- Drawer for a quadcopter's battery, changed by hand, without tools. Datum: the bay's floor at the aircraft's centre; tail +y.
- Pack: 72 x 194 x 44 mm, 1.3 kg, centred at y 9. It warms up, and may swell by 5 mm in height.
- Bay: 76.8 mm wide and 51.6 high, open aft. Angle rails along its corners reach 4.8 mm in under the drawer. An end wall spans y 158 to 161, and there is free space beside the drawer ahead of it.
- Two pads push the drawer aft with 35 N; it must stay in.
- In front goes a plug with a 36 x 12 mm flange, screws 30 mm apart, at height 27.8 with the flange's back at y -99. Its solder end is 19 x 8 mm, and it is wired to the pack beforehand.
- A 23 g landing loads the floor with 293 N.
- A separate lid, 1 mm thick, closes the top.
- 150 a year.

The drawer needs springs, vents and a plug seat in one light piece. PA12 is tough enough for the springs, and powder printing needs no tool at this volume.

It is 76 mm wide and 51.2 high, with 1.2 mm walls, 0.8 mm round the pack and 5 mm above it. The pack's lower edges lie over the rails, so in a hard landing much of its weight goes straight down into them and less through the floor's middle.

Two side arms, 3 mm thick and cut free by slits, carry 2.2 mm barbs that hook ahead of the end wall. A barb is 34 mm from the arm's root, so passing the wall strains the arm 0.9%, which PA12 takes. The arms stand 20 mm out of the tail, with ribs and a 3 mm lip: squeeze and pull. An end cap stops 0.6 mm short of the wall, room for the barbs to snap in.

The front boss is slotted from above, so the plug drops in with the pack. Sixteen slots a side let heat out.

CAD program (FreeCAD, mm):

```python
"""Battery case."""

import FreeCAD as App
import Part
from FreeCAD import Vector

SIDES = (-1, 1)
LARGE_PILOT = 2.2
ARM_Z, PLATE_T = 222, 1.2
PLATE_Z = ARM_Z - PLATE_T
SHELL_WALL = 1.2
TAIL_Y = 161
GLUE_GAP = 0.2
BELLY_END = 3
KEEL_W = 82
KEEL_DEPTH = 61
SILL_H = 3.2
PACK_W, PACK_L, PACK_H, PACK_Y = 72, 194, 44, 9
SWELL, CASE_ROOM = 5, 0.8  # free above the pack for its cells to grow, and round it
CASE_WALL = 1.2
NOSE_WALL = 2.2
NOSE_CHAMFER = 2.2
LID_T, LID_SEAT = 1, 180
CASE_Z = PLATE_Z - KEEL_DEPTH + SHELL_WALL + SILL_H
CASE_W = PACK_W + 2 * (CASE_ROOM + CASE_WALL)
CASE_H = CASE_WALL + PACK_H + SWELL + LID_T
CASE_NOSE = PACK_Y - PACK_L / 2 - CASE_ROOM - NOSE_WALL
CAP_T, OVERTRAVEL = 2, 0.6  # the drawer goes in this much further, for its barbs to catch
LATCH_ROOT, LATCH_END, LATCH_T, LATCH_FROM, LATCH_H, LATCH_SLIT = 124, 181, 3, 12, 26, 1.5
BARB = 2.2
BARB_L = 8
BARB_RAKE = 0.15
GRIP_LIP, GRIP_RIBS, GRIP_RIB_D = 3, (167, 170, 173), 1.2
PLUG_Z, PLUG_BOSS_L, PLUG_BOSS_H, PLUG_SLOT = 192, 8, 14, 19.6
XT90_FLANGE = (36, 3, 12)
XT90_SCREW = 15
XT90_TAIL = (19, 5, 8)
PLUG_PANEL = CASE_NOSE - PLUG_BOSS_L
BELLY_Y = TAIL_Y - BELLY_END


def block(width, length, height, y, z):
    """A box centred on x = 0 that starts at y and z."""
    return Part.makeBox(width, length, height, Vector(-width / 2, y, z))


def slot(length, width, y, z):
    """A slot along y, centred on y and z, right across the case."""
    r, reach = width / 2, (length - width) / 2
    x = -CASE_W / 2
    a, b = Vector(x, y - reach, z - r), Vector(x, y + reach, z - r)
    c, d = Vector(x, y + reach, z + r), Vector(x, y - reach, z + r)
    wire = Part.Wire([
        Part.makeLine(a, b),
        Part.Arc(b, Vector(x, y + length / 2, z), c).toShape(),
        Part.makeLine(c, d),
        Part.Arc(d, Vector(x, y - length / 2, z), a).toShape(),
    ])
    return Part.Face(wire).extrude(Vector(CASE_W, 0, 0))


LATCH_X = CASE_W / 2 - LATCH_T
ROOM_W, ROOM_L = PACK_W + 2 * CASE_ROOM, PACK_L + 2 * CASE_ROOM
PLUG_LEVEL = PLUG_Z - CASE_Z  # in the case's coordinates

# z = 0 is its underside. Two sprung arms hook behind the frame's end wall; squeezing their ends frees it, and their lips give the fingers a hold
wall, half, back, cap_y = CASE_WALL, CASE_W / 2, PACK_Y + ROOM_L / 2, TAIL_Y + OVERTRAVEL
case = block(CASE_W, cap_y - CASE_NOSE, CASE_H, CASE_NOSE, 0)
case = case.makeChamfer(NOSE_CHAMFER, [e for e in case.Edges if abs(e.CenterOfMass.y - CASE_NOSE) < 1e-6])
case = case.cut([
    block(ROOM_W, ROOM_L, CASE_H, PACK_Y - ROOM_L / 2, wall),
    block(2 * LATCH_X, cap_y - back - wall, CASE_H, back + wall, wall),
])
# seat of the lid
case = case.cut(block(CASE_W, LID_SEAT, LID_T, PACK_Y - LID_SEAT / 2, CASE_H - LID_T))
# cooling slots
case = case.cut([
    slot(38, 4, PACK_Y + (i - 1.5) * 46, CASE_H / 2 + (j - 1.5) * 8)
    for i in range(4) for j in range(4)
])

# end cap, notched for the arms
cap = block(KEEL_W + 2, CAP_T, KEEL_DEPTH - 0.5, cap_y, PLATE_Z - KEEL_DEPTH - CASE_Z)
cap = cap.makeFillet(3, [e for e in cap.Edges if abs(e.Length - CAP_T) < 1e-6])
cap = cap.cut([
    Part.makeBox(20, CAP_T, LATCH_H + 2 * LATCH_SLIT,
                 Vector(side * (LATCH_X + 5) - 10, cap_y, LATCH_FROM - LATCH_SLIT))
    for side in SIDES
])

# boss for the plug
boss = block(XT90_FLANGE[0] + 2, PLUG_BOSS_L, PLUG_BOSS_H, PLUG_PANEL, PLUG_LEVEL - PLUG_BOSS_H / 2)
boss = boss.cut([
    Part.makeCylinder(LARGE_PILOT / 2, PLUG_BOSS_L, Vector(side * XT90_SCREW, PLUG_PANEL, PLUG_LEVEL), Vector(0, 1, 0))
    for side in SIDES
])
case = case.fuse([cap, boss]).removeSplitter()

# the plug drops in with the pack, on its leads
case = case.cut(block(PLUG_SLOT, PLUG_BOSS_L + NOSE_WALL, CASE_H,
                      PLUG_PANEL, PLUG_LEVEL - XT90_TAIL[2] / 2 - GLUE_GAP))
case = case.cut([
    block(CASE_W, cap_y - LATCH_ROOT, LATCH_SLIT, LATCH_ROOT, z)
    for z in (LATCH_FROM - LATCH_SLIT, LATCH_FROM + LATCH_H)
])

# arm: its barb, then the ribs and lip of its grip
edges = Part.makePolygon([Vector(x, y, LATCH_FROM) for x, y in (
    (LATCH_X, BELLY_Y - BARB_L),
    (half, BELLY_Y - BARB_L),
    (half + BARB, BELLY_Y - 1),
    (half + BARB, BELLY_Y - BARB_RAKE),
    (half, BELLY_Y),
)]).Edges
end = Vector(half, BELLY_Y, LATCH_FROM)
for y in GRIP_RIBS:
    start = Vector(half, y - GRIP_RIB_D / 2, LATCH_FROM)
    crest = Vector(half + GRIP_RIB_D / 2, y, LATCH_FROM)
    edges.append(Part.makeLine(end, start))
    end = Vector(half, y + GRIP_RIB_D / 2, LATCH_FROM)
    edges.append(Part.Arc(start, crest, end).toShape())
edges += Part.makePolygon([end] + [Vector(x, y, LATCH_FROM) for x, y in (
    (half, LATCH_END - GRIP_LIP - 1),
    (half + GRIP_LIP, LATCH_END - GRIP_LIP),
    (half + GRIP_LIP, LATCH_END - 1),
    (half + GRIP_LIP - 1, LATCH_END),
    (LATCH_X, LATCH_END),
    (LATCH_X, BELLY_Y - BARB_L),
)]).Edges
arm = Part.Face(Part.Wire(edges)).extrude(Vector(0, 0, LATCH_H))
case = case.fuse([arm, arm.mirror(Vector(0, 0, 0), Vector(1, 0, 0))]).removeSplitter()

result = case
Part.show(result)
```
